Between the pinion and the wheel gear of a robot's wheel drive runs an idler, and this part is its fixed axle; at the wheel's peak of 150 Nm, on a gear of 66 mm pitch radius, both meshes push the idler the same way. The idler turns on a 16 x 22 x 16 mm drawn-cup needle bearing that has no inner ring. Taking the face of the supporting plate as zero, the plate has a 16 mm socket 5 mm deep with a countersunk M8 clearance hole behind it, the gears occupy 2 to 20 mm, and the wall of the greased case is at 24 mm. The idler itself is 17 mm wide; a thrust washer 26 mm across and 1 mm thick fills the rest of its place, since a circlip alone would slip into its 22 mm bore. Quantity: 320 a year.

Each mesh pushes with 150 / 0.066 = 2.3 kN, so the pin carries about 4.5 kN. The load acts some 8.5 mm beyond the collar: 38 Nm. With the threaded hole taken out of a 16 mm section, that is about 100 MPa.

The needles run directly on the pin, so its surface is a bearing race. That asks for 16MnCr5, turned, case-hardened and ground to 15.99 mm.

A collar of 26 mm diameter and 2 mm thickness does two jobs. It sets the idler in line with the other gears, and an M8 screw from behind pulls it against the plate, so the pin stands square. A 4.5 mm foot centres it in the socket without touching the bottom. The M8 thread is plugged during hardening so that it stays tough.

At the other end a 1.1 mm groove takes a standard circlip. The pin stops at 23 mm, 1 mm short of the case wall.

CAD program (FreeCAD, mm):

```python
"""Idler pin. A screw from behind clamps its collar to the side plate."""

import FreeCAD as App
import Part
from FreeCAD import Vector

FLOAT = 0.2
BLOCK = (120, 70, 80)
GEAR_FACE = 18
CHEEK_Y = BLOCK[1] / 2
CHEEK_T = 12
GEAR_Y = CHEEK_Y + CHEEK_T + 2
NEEDLE = (16, 22, 16)
IDLER_COLLAR = 26
PITCH = {3: 0.5, 4: 0.7, 5: 0.8, 6: 1, 8: 1.25, 10: 1.5, 12: 1.75}
CORE = {3: 2.5, 4: 3.3, 5: 4.2, 6: 5, 8: 6.8, 10: 8.5, 12: 10.2}
LEAD_IN = 0.5


def half_section(points):
    """The face that is revolved about Z, from (diameter, z) points."""
    corners = [Vector(d / 2, 0, z) for d, z in points]
    return Part.Face(Part.makePolygon(corners + corners[:1]))


def revolved(points):
    return half_section(points).revolve(Vector(0, 0, 0), Vector(0, 0, 1), 360)


def sleeve(bore, od, z0, z1):
    return [(bore, z0), (od, z0), (od, z1), (bore, z1)]


def drilled(shape, d, z, depth):
    """Hole on the Z axis, drilled upwards from z."""
    return shape.cut(Part.makeCylinder(d / 2, depth, Vector(0, 0, z)))


def tapped(shape, m, z, depth):
    """Blind thread; the core hole goes three pitches further."""
    shape = drilled(shape, m, z, depth)
    return drilled(shape, CORE[m], z, depth + 3 * PITCH[m])


IDLER_SOCKET = 5
IDLER_JOURNAL, IDLER_SEAT, IDLER_FOOT, IDLER_THREAD = NEEDLE[0] - 0.01, GEAR_Y - CHEEK_Y - CHEEK_T, 0.5 - IDLER_SOCKET, 15
IDLER_GROOVE, IDLER_TOP = (15.2, IDLER_SEAT + GEAR_FACE + FLOAT, 1.1), 23  # DIN 471 16x1
IDLER_PIN_PROFILE = [(0, IDLER_FOOT), (IDLER_JOURNAL - 2 * LEAD_IN, IDLER_FOOT), (IDLER_JOURNAL, IDLER_FOOT + LEAD_IN), (IDLER_JOURNAL, 0), (IDLER_COLLAR, 0), (IDLER_COLLAR, IDLER_SEAT),
                     (IDLER_JOURNAL, IDLER_SEAT), (IDLER_JOURNAL, IDLER_TOP - LEAD_IN), (IDLER_JOURNAL - 2 * LEAD_IN, IDLER_TOP), (0, IDLER_TOP)]

pin = revolved(IDLER_PIN_PROFILE)
pin = pin.cut(revolved(sleeve(IDLER_GROOVE[0], IDLER_COLLAR, IDLER_GROOVE[1], IDLER_GROOVE[1] + IDLER_GROOVE[2])))
pin = tapped(pin, 8, IDLER_FOOT, IDLER_THREAD)

result = pin
Part.show(result)
```
